In a hand-operated breaker, a crank pushes the contact lever through a short link, and the pair goes past centre to stay ON. I need that link.

Take the crank's axis as zero, x right, y up. At OFF the crank's journal, 3.0 mm in diameter, is at (-5.00, 0.17); it moves on a 5 mm radius. The lever's pin, 2.0 mm, is at (-1.50, 8.50). Both turn in the link. The link lies flat in a gap of 1.35 mm between the lever and a fixed plate, and the crank's 2.5 mm spindle passes through that gap at zero.

Normal load is 32 N in compression. If a contact has welded and someone forces the handle back with 1 Nm, the link pulls about 4.5 mm off the crank's axis and sees 220 N in tension. It works dry, indoors. Volume is 300,000 a year.

Two holes in a flat bar do this job, so I blank it from 1.2 mm mild steel, DC01, and zinc plate it. In the 1.35 mm gap that leaves 0.15 mm of play.

The pin positions at OFF set the centres 9.03 mm apart. The holes are 3.15 mm for the journal and 2.1 mm for the pin, enough to turn freely after plating.

The bar is 5.8 mm wide with round ends. At OFF its edge then passes about 0.5 mm from the spindle. The steel left beside the larger hole is 1.3 mm on each side, more than the sheet's thickness, so it punches cleanly. With a welded contact, 220 N on those two sections (3.2 mm²) makes 69 MPa, and the pressure on the smaller pin is 92 MPa. Mild steel carries both without hardening.

The model, in FreeCAD:

```python
"""Toggle link, drawn flat with the journal's hole at the origin and the pin's hole along +X.

HUB (the crank's axis) and LINK_PIN are measured from the breaker's middle, 7 mm left of that axis.
"""

from math import cos, radians, sin
import FreeCAD as App
import Part
from FreeCAD import Vector

LEVER_T = 1.2
PLAY = 0.1
PIN_D = 2
JOURNAL_D = 3
HUB = Vector(7, 0, 0)
CRANK_R = 5
CRANK_OFF = 178
LINK_PIN = Vector(5.5, 8.5, 0)


def polar(r, angle):
    return Vector(r * cos(radians(angle)), r * sin(radians(angle)), 0)


CRANK_PIN = HUB + polar(CRANK_R, CRANK_OFF)
LINK_L = (LINK_PIN - CRANK_PIN).Length

r = 5.8 / 2
outline = Part.Wire([
    Part.LineSegment(Vector(0, -r, 0), Vector(LINK_L, -r, 0)).toShape(),
    Part.Arc(Vector(LINK_L, -r, 0), Vector(LINK_L + r, 0, 0), Vector(LINK_L, r, 0)).toShape(),
    Part.LineSegment(Vector(LINK_L, r, 0), Vector(0, r, 0)).toShape(),
    Part.Arc(Vector(0, r, 0), Vector(-r, 0, 0), Vector(0, -r, 0)).toShape(),
])
link = Part.Face(outline).extrude(Vector(0, 0, LEVER_T))
link = link.cut(Part.makeCylinder((JOURNAL_D + 0.15) / 2, LEVER_T))
link = link.cut(Part.makeCylinder((PIN_D + PLAY) / 2, LEVER_T, Vector(LINK_L, 0, 0)))

result = link
Part.show(result)
```
